This spare change gear lets a lathe cut threads of 1.75 and 3.5 mm pitch, which the gears of 30, 40, 45, 60 and 80 teeth supplied with it can't give. It goes on the driving shaft and turns a 40- or 80-tooth gear on the feed box through a 14 mm wide intermediate gear of module 1.25; the box is set to 0.625 and the leadscrew's pitch is 4 mm. The shaft's seat is 16 mm in diameter and 29.5 mm long from its shoulder to its end, with a 5 × 5 × 10 mm key standing 2 mm proud, and is shared with a 16 mm long spacer under an end washer; the gear carries up to 11.5 × 0.875 = 10 N m, is changed by hand under a closed cover, and 300 are needed a year.

The pitches fix the tooth count. With the 80-tooth gear, 1.75 mm needs 1.75 / (4 × 0.625) × 80 = 56 teeth, and with the 40-tooth gear 3.5 mm needs 56 again. One gear thus covers both, because it brings the factor 7 that the others lack.

At module 1.25 the pitch diameter is 70 mm. The tooth force is 10 / 0.035 = 290 N, or about 290 / (14 × 1.25 × 0.41) = 40 MPa at the root, so strength is no concern. C45 is hobbed and its teeth are hardened for wear.

The width of 14 mm matches the intermediate gear. With the spacer it makes 30 mm, half a millimetre more than the seat, so the end washer clamps the gear and not the shaft. The 16 mm bore is ground, and its keyway is 5.04 mm wide with 0.2 mm over the key, so the gear slips on by hand. The body is a flat disc without a hub.

The model, in build123d:

```python
"""Change gear 56."""

import math
from build123d import *

PLANES = {"X": Plane.YZ, "Y": Plane.XZ, "Z": Plane.XY}
ORIGIN = (0, 0)


def polar(r, angle, centre=(0, 0)):
    return centre[0] + r * math.cos(math.radians(angle)), centre[1] + r * math.sin(math.radians(angle))


KEYS = {16: (5, 5, 3), 19: (6, 6, 3.5), 20: (6, 6, 3.5), 24: (8, 7, 4), 25: (8, 7, 4), 72: (12, 8, 5)}  # DIN 6885: width, height, depth in the shaft
KEY_PLAY, KEY_TOP = 0.04, 0.2
CHANGE_M = 1.25
CHANGE_B = 14
SPARE_TEETH = (30, 40, 56, 80)


def rect(u0, u1, v0, v1, r=0):
    return [(u0, v0, r), (u1, v0, r), (u1, v1, r), (u0, v1, r)]


def disc(d, at=ORIGIN):
    return Face(Wire.make_circle(d / 2, Plane((*at, 0))))


def bordered(*edges):
    """A face inside lines (two points each) and arcs (three)."""
    return Face(Wire([Edge.make_line(*e) if len(e) == 2 else Edge.make_three_point_arc(*e) for e in edges if math.dist(e[0], e[-1]) > 1e-6]))


def face_of(outline):
    if isinstance(outline, Face):
        return outline
    corners = []
    for before, point, after in zip(outline[-1:] + outline[:-1], outline, outline[1:] + outline[:1]):
        here, r = Vector(*point[:2]), sum(point[2:])
        a, b = (Vector(*before[:2]) - here).normalized(), (Vector(*after[:2]) - here).normalized()
        half = math.radians(a.get_angle(b)) / 2
        arc = [a * (r / math.tan(half)), (a + b).normalized() * (r / math.sin(half) - r), b * (r / math.tan(half))] if r else [Vector()]
        corners.append([tuple(here + v)[:2] for v in arc])
    return bordered(*[edge for this, then in zip(corners, corners[1:] + corners[:1]) for edge in (this, (this[-1], then[0]))])


def prism(axis, outline, a, b, mode=Mode.ADD, at=(ORIGIN,)):
    """Extrudes an outline, or copies of it, from a to b along an axis."""
    plane, sense = PLANES[axis], -1 if axis == "Y" else 1
    with BuildSketch(plane.offset(sense * a)) as sketch:
        with Locations(*at):
            add(face_of(outline))
    extrude(sketch.sketch, amount=abs(b - a), dir=plane.z_dir * math.copysign(1, sense * (b - a)), mode=mode)


def cut(axis, outline, a, b, at=(ORIGIN,)):
    prism(axis, outline, a, b, Mode.SUBTRACT, at)


def holes(axis, d, points, a, b):
    cut(axis, disc(d), a, b, points)


def turned(*profile, mode=Mode.ADD):
    """Revolves a closed profile of (diameter, z) about z."""
    with BuildSketch(Plane.XZ) as sketch:
        add(face_of([(d / 2, *rest) for d, *rest in profile]))
    revolve(sketch.sketch, Axis.Z, mode=mode)


def stepped(start, *steps, bore=0, edge=0.5):
    """A turned piece of steps (diameter, up to z), chamfered at both ends."""
    starts = [start] + [z for _, z in steps]
    points = [point for (d, z), z0 in zip(steps, starts) for point in ((d, z0), (d, z))]
    (d0, _), (d1, end) = steps[0], steps[-1]
    if edge:
        points = [(d0 - 2 * edge, start), (d0, start + edge), *points[1:-1], (d1, end - edge), (d1 - 2 * edge, end)]
    turned((bore, start), *points, (bore, end))


def keyway(d, a, b):
    width, height, depth = KEYS[d]
    cut("Z", rect(0, d / 2 + height - depth + KEY_TOP, -(width + KEY_PLAY) / 2, (width + KEY_PLAY) / 2), a, b)


def toothed(module, count, phase=0, shift=0):
    """A disc with 20 degree involute teeth, one of which stands at the angle phase."""
    pitch, angle = module * count / 2, math.radians(20)
    base, root, tip = pitch * math.cos(angle), pitch + (shift - 1.25) * module, pitch + (shift + 1) * module
    involute = lambda r: math.tan(math.acos(base / r)) - math.acos(base / r)
    thick = module * (math.pi / 2 + 2 * shift * math.tan(angle) - 0.05)
    half = lambda r: math.degrees(thick / pitch / 2 + involute(pitch) - involute(max(r, base)))
    foot, edges = base if base > root + 0.1 * module else root, []
    for k in range(count):
        middle = phase + 360 * k / count
        up, down = [[polar(r, middle + side * half(r)) for r in (root, foot, (foot + tip) / 2, tip)] for side in (-1, 1)]
        edges += [up[:2], up[1:], (up[3], polar(tip, middle), down[3]), down[:0:-1], down[1::-1], (down[0], polar(root, middle + 360 / count - half(root)))]
    return bordered(*edges)


def teeth(module, count, a, b, phase=0, shift=0):
    prism("Z", toothed(module, count, phase, shift), a, b)


module = CHANGE_M
count = SPARE_TEETH[2]
width = CHANGE_B
bore = 16
phase = 0
hub = None
keyed = True
shift = 0
pin = None

with BuildPart() as piece:
    teeth(module, count, 0, width, phase, shift)
    if hub:
        stepped(*hub, edge=0)
    holes("Z", bore, [ORIGIN], -120, 120)
    if keyed:
        keyway(bore, -120, 120)
    if pin:
        holes("X", 4, [(0, pin)], -30, 30)

result = piece.part
```
